This wall stands between the tank and burner of a paraffin stove and houses the wick raiser. Measure x right and y rearward from the middle of the 102 × 6 wick slot in the tank's top plate, and z up from that plate.

- The burner's flange lies on top, underside at z 27.9. Its opening is 103.4 wide, from y −13 to 2.7.
- A flat plate, 105 wide, closes the rear; its front face is at y 6.2.
- Wheels of 12 diameter turn about an axis at y −6.3, z 20.5. A fixed 5.6 sleeve leads their shaft out to the right.
- Combustion air rises in front of y −16.

Carrying pulls the wall with 70 N. A knock on the knob presses the sleeve down with 180 N. The top reaches about 80 °C; the fuel must stay below 50. The tank needs its air inlet here, for 53 ml of fuel an hour, and no flame may pass it. Yearly: 1,000.

Heat decides the wall. In 0.8 mm stainless 304 this piece has about 114 mm² of section, so 40 K drives 16 × 0.000114 × 40 / 0.0279 = 2.6 W towards the fuel.

It is a U, laser cut with two folds and open at the rear, so the parts inside can be fitted and welded before the back plate goes on. Its seams are TIG welded tight. The inside faces line up with the flange's opening: 103.4 apart, and y −13 in front. That leaves the wheels 0.7 and keeps the outside, at y −13.8, clear of the air.

The right wall has a 5.7 hole for the sleeve, which is brazed in. The knock bears on it with 180 / (5.7 × 0.8) = 39 MPa. The left wall has a 0.8 hole at z 18, well above the fuel and too fine for a flame. Air passes it at only 30 mm/s.

The part in FreeCAD (millimetres):

```python
"""Burner neck."""

import FreeCAD as App
import Part
from FreeCAD import Vector

PLATE = 2
FOIL = 0.8
PLAY = 0.1
BASE_H = 58
VENT_D, VENT_Z = 0.8, 76  # the tank breathes through this hole in the neck's left end, too fine for a flame to pass
NECK_X, NECK_FRONT, NECK_REAR, DECK_Z = 52.5, -13.8, 7, 89.5  # the neck stands 3 forward of the middle to house the wheels
SEAL_GAP = 1.6
SHAFT_Y, SHAFT_Z = -6.3, 78.5
SLEEVE_D = 5.6
SEAL_Z = DECK_Z - SEAL_GAP


def block(x, front, rear, height, radius):
    """A block that stands on z = 0, with its two front corners rounded."""
    box = Part.makeBox(2 * x, rear - front, height, Vector(-x, front, 0))
    corners = [
        e
        for e in box.Edges
        if e.BoundBox.ZLength > height / 2 and e.CenterOfMass.y < (front + rear) / 2
    ]
    return box.makeFillet(radius, corners)


rear, height = NECK_REAR - FOIL, SEAL_Z - PLATE - BASE_H
blank = block(NECK_X, NECK_FRONT, rear, height, 2 * FOIL).cut(
    block(NECK_X - FOIL, NECK_FRONT + FOIL, rear, height, FOIL)
)
sleeve_hole = Part.makeCylinder(
    (SLEEVE_D + PLAY) / 2,
    2 * FOIL,
    Vector(NECK_X, SHAFT_Y, SHAFT_Z - BASE_H),
    Vector(-1, 0, 0),
)
vent = Part.makeCylinder(
    VENT_D / 2,
    2 * FOIL,
    Vector(-NECK_X, SHAFT_Y, VENT_Z - BASE_H),
    Vector(1, 0, 0),
)
neck = blank.cut(sleeve_hole).cut(vent)

result = neck
Part.show(result)
```
